A toy robot's right hand is a hollow three-fingered glove in two halves. This is the front half. It holds the lamp and keeps the hand on its arm.

Datum: wrist centre; z up the arm, y forward, x outward, in mm.

- Back half: meets at y 0. In front it also has a closed socket down to z -7.0.
- Fingers, about 8 wide, (x, z) from knuckle to tip: (1, -10.5) to (4.1, -23.3); (-1, -13) to (-3.6, -25.8); (-2.6, -11) to (-8.6, -19.5).
- One 1.7 x 4.5 mm tapping screw from behind at (-1.3, -17.3), its head seated at y -1.1; a locating peg, 1.4 at its root and 1.6 long, at (4.1, -23.3).
- Arm: its spigot ends at z -9.8, with a radius of 3.67 there; in it a groove in front, ahead of y 1, with a floor of radius 2.5, from z -8.6 to -7.05; the hand turns 25° each way.
- LED: 3 mm, flange 3.8 x 1, its back at y 0.8, at (-0.5, -12.8), facing forward, glued in.
- Pull along the arm: 67 N. Bending and twist go through the back half.
- Quantity: 100,000 a year.

Since the back half takes bending and twist, this half has mainly to resist the pull along the arm. A key 1.45 mm high stands in the arm's groove. Its sides spread 38° each way from the wrist's axis, so that its root in the wall, at radius 3.8, is 5.0 mm wide, measured round the curve. At 67 N it sees 67 / (5.0 x 1.45) = 9 MPa in shear, which ABS bears. Its inner face is curved to a radius of 2.6 mm, 0.1 mm clear of the groove's floor, so it slides round as the hand turns. At 25° its corners clear the groove's ends by 0.18 mm.

Bending tries the key harder. The spigot bears on it from radius 2.6 to 3.67, on average 0.67 mm from its root. That gives 67 x 0.67 / (5.0 x 1.45² / 6) = 26 MPa, and ABS yields at about 40 to 45 MPa, so at least a third is in reserve. That is why the sides spread: with the same inner corners but parallel sides, the key would be 3.2 mm wide at its root, see 40 MPa and have next to no reserve.

The glove is moulded with a 1.3 mm wall and pulled forward. Its top edge stops just below the socket at z -7.0 and slopes by one degree for draft.

The LED goes in from behind. Its flange stops on the end of a 5.2 mm boss, and its dome looks out through a 3.2 mm hole. The screw post is 4.4 mm across with a 1.35 mm hole. A second post at the fingertip takes the locating peg with 0.15 mm to spare.

The model, in build123d:

```python
"""Right glove front."""

import math
from functools import cache
from build123d import *

REAR = -1
FRONT = 1
DRAFT = 1.0
TINY_PILOT = 1.35
TINY_CLEAR = 1.9
SPIGOT_R = 3.72
SPIGOT_END = -7.1
STOP_END = -9.8
WIRE_FLOOR = 1.5
STOP_HALF = 30  # degrees to each side: a wedge in each glove stops it in a notch of the spigot's end
KEY_R, KEY_HALF, KEY_END = 2.6, 38, -8.5  # a key in each glove keeps it on its spigot; it spreads so many degrees to each side
RING_AT = -4.2
FINGERS = (((1, -10.5), (4.1, -23.3)), ((-1, -13), (-3.6, -25.8)), ((-2.6, -11), (-8.6, -19.5)))
FINGER_R, GLOVE_WALL, BAND_R, CUFF_R, BAND_TOP, FINGER_BLEND = 3.95, 1.3, 5.0, 6.0, -0.3, 1.5
SOCKET_R, SOCKET_END = 3.8, -7.0  # band and cuff are a closed ring on the back half
PALM, PALM_SIZE = (-1.3, -14.5), (7, 5.3, 9.5)
GLOVE_SCREW, GLOVE_SEAT, GLOVE_WELL = (-1.3, -17.3), -1.1, 5.0
LAMP, LAMP_Y, GLOVE_PEG = (-0.5, -12.8), 0.8, 1.4
BASE = (Align.CENTER, Align.CENTER, Align.MIN)


def tan(degrees):
    return math.tan(math.radians(degrees))


def on_y(place, y=0.0, way=1, turn=0.0):
    """The place of a piece whose own z runs along y."""
    return Location(Plane((place[0], y, place[1]), x_dir=(1, 0, 0), z_dir=(0, way, 0))) * Rot(0, 0, turn)


def rounds(places, y0, y1, d, draft=0.0, mode=Mode.ADD):
    """Posts or holes along y: d across at y0, and wider by the draft toward y1."""
    with Locations(*[on_y(place, y0, 1 if y1 > y0 else -1) for place in places]):
        if draft:
            Cone(d / 2, d / 2 + abs(y1 - y0) * tan(draft), abs(y1 - y0), align=BASE, mode=mode)
        else:
            Cylinder(d / 2, abs(y1 - y0), align=BASE, mode=mode)


def half_turn(face, side, axis=Axis.Z):
    """The solid that a face in the seam's plane sweeps on one side of the seam."""
    with BuildPart() as solid:
        revolve(face, axis if side >= 0 else -axis, 180 if side else 360)
    return solid.part


def turned(points, side):
    """Half of a round shape about z, from its (radius, z) corners."""
    with BuildSketch(Plane.XZ) as section:
        Polygon(*points, align=None)
    return half_turn(section.sketch, side)


def wrist_wedge(half):
    """A wedge from the wrist's axis toward the back, so many degrees to each side."""
    with BuildSketch(Plane.XY.offset(STOP_END)) as wedge:
        Polygon((0, 0), (-CUFF_R * tan(half), -CUFF_R), (CUFF_R * tan(half), -CUFF_R), align=None)
    return wedge.sketch


@cache
def glove_form(side, inset=0.0):
    """Half of the right glove, drawn in by inset: band, cuff, palm and three fingers."""
    band, cuff, r = BAND_R - inset * (BAND_R - SOCKET_R) / GLOVE_WALL, CUFF_R - inset, FINGER_R - inset
    with BuildPart() as form:
        with BuildSketch(Plane.XZ, mode=Mode.PRIVATE) as wrist:
            with BuildLine():
                if inset:
                    Polyline((0, -12), (0, 1), (band, 1), (band, STOP_END - 0.2), (band - 1, -12), close=True)
                else:
                    Polyline((4.4, -12), (0, -12.2), (0, BAND_TOP + 0.1), (band, BAND_TOP - 0.02), (band, -4))
                    ThreePointArc((band, -4), (cuff, -5.7), (5.55, -7.3))
                    Spline((5.55, -7.3), (5.15, -9.3), (4.4, -12))
            make_face()
        add(half_turn(wrist.sketch, side))
        with BuildSketch(Plane.XZ, mode=Mode.PRIVATE) as palm:
            Ellipse(PALM_SIZE[0] - inset, PALM_SIZE[2] - inset)
            split(bisect_by=Plane.YZ)
        add(Pos(PALM[0], 0, PALM[1]) * half_turn(palm.sketch, side).transform_geometry(Matrix([[1, 0, 0, 0], [0, (PALM_SIZE[1] - inset) / (PALM_SIZE[0] - inset), 0, 0], [0, 0, 1, 0]])))
        for k, (knuckle, tip) in enumerate(FINGERS):
            with BuildSketch(Plane.XZ, mode=Mode.PRIVATE) as finger:
                SlotCenterPoint((0, -math.dist(knuckle, tip) / 2), (0, 0), 2 * r + k * 0.1)
                split(bisect_by=Plane.YZ)
            slant = math.degrees(math.atan2(knuckle[0] - tip[0], knuckle[1] - tip[1]))
            add(Pos(knuckle[0], 0, knuckle[1]) * Rot(0, slant, 0) * half_turn(finger.sketch, side))
        if not inset:
            fillet([e for e in edges().filter_by(GeomType.BSPLINE) if abs(e.center().Y) > 0.3 and e.center().Z < PALM[1]], FINGER_BLEND)
    return form.part


@cache
def glove_shell(side):
    with BuildPart() as shell:
        add(glove_form(side))
        add(glove_form(side, GLOVE_WALL), mode=Mode.SUBTRACT)
    return shell.part


def over_cuff(lower=0.0):
    """All that lies over the joint between the socket's front and the glove's front half."""
    with BuildPart() as block:
        with BuildSketch(Plane.YZ):
            Polygon((-1, SOCKET_END - lower), (9, SOCKET_END - lower + 10 * tan(DRAFT)), (9, 3), (-1, 3), align=None)
        extrude(amount=10, both=True)
    return block.part


def glove_half(side):
    """The back half goes over the spigot with its closed socket, and takes what bends or twists the hand; the front half holds the lamp, and keys the glove on."""
    with BuildPart() as part:
        if side == REAR:
            rounds([GLOVE_SCREW], 0, -8, GLOVE_WELL + 2, DRAFT)
            rounds([FINGERS[0][1]], 0, -8, GLOVE_PEG + 1, DRAFT)
            with BuildPart():  # the stop, in the notch of the spigot's end, and a half ring that backs that end on both sides
                extrude(wrist_wedge(STOP_HALF), amount=SPIGOT_END - STOP_END - 0.2)
                hub(2 * WIRE_FLOOR, STOP_END, SPIGOT_END, Mode.SUBTRACT)
                add(turned(((SOCKET_R, STOP_END), (2 * CUFF_R, STOP_END), (SOCKET_R, RING_AT)), REAR))
        else:
            rounds([GLOVE_SCREW], 0, 8, 4.4, DRAFT)
            rounds([FINGERS[0][1]], 0, 8, GLOVE_PEG + 2, DRAFT)
            rounds([LAMP], LAMP_Y + 1, 8, 5.2, DRAFT)
            with BuildSketch(Plane.XY.offset(KEY_END)):  # the key, widest at its root
                Polygon((0, 0), (8 * tan(KEY_HALF), 8), (-8 * tan(KEY_HALF), 8), align=None)
                Circle(KEY_R, mode=Mode.SUBTRACT)
            extrude(amount=SPIGOT_END - KEY_END + 0.05)
        add(glove_form(side, GLOVE_WALL / 2), mode=Mode.INTERSECT)
        add(glove_shell(side))
        if side == REAR:
            with BuildPart():
                add(glove_shell(FRONT))
                add(over_cuff(), mode=Mode.INTERSECT)
            hub(2 * SPIGOT_R, BAND_TOP - 0.5, BAND_TOP + 0.1, Mode.SUBTRACT, 35)  # leads the O-ring in
        else:
            add(over_cuff(0.04), mode=Mode.SUBTRACT)
        if side == REAR:
            rounds([GLOVE_SCREW], GLOVE_SEAT, -8, GLOVE_WELL, DRAFT, Mode.SUBTRACT)
            rounds([GLOVE_SCREW], GLOVE_SEAT, 0, TINY_CLEAR, mode=Mode.SUBTRACT)
            rounds([FINGERS[0][1]], 1.6, 0, GLOVE_PEG - 0.2, 3.5)  # a peg lines up the halves
        else:
            rounds([GLOVE_SCREW], 0, 4, TINY_PILOT, mode=Mode.SUBTRACT)
            rounds([FINGERS[0][1]], 0, 2, GLOVE_PEG + 0.15, mode=Mode.SUBTRACT)
            rounds([LAMP], 0, 8, 3.2, mode=Mode.SUBTRACT)
    return part.part


@cache
def make_right_glove_front():
    return glove_half(FRONT)


def hub(d, z0, z1, mode=Mode.ADD, draft=0.0):
    """A hub or bore on the axis: d across at z0, and wider by the draft toward z1."""
    with Locations(Location(Plane((0, 0, z0), x_dir=(1, 0, 0), z_dir=(0, 0, z1 - z0)))):
        if draft:
            Cone(d / 2, d / 2 + abs(z1 - z0) * tan(draft), abs(z1 - z0), align=BASE, mode=mode)
        else:
            Cylinder(d / 2, abs(z1 - z0), align=BASE, mode=mode)


result = make_right_glove_front()
```
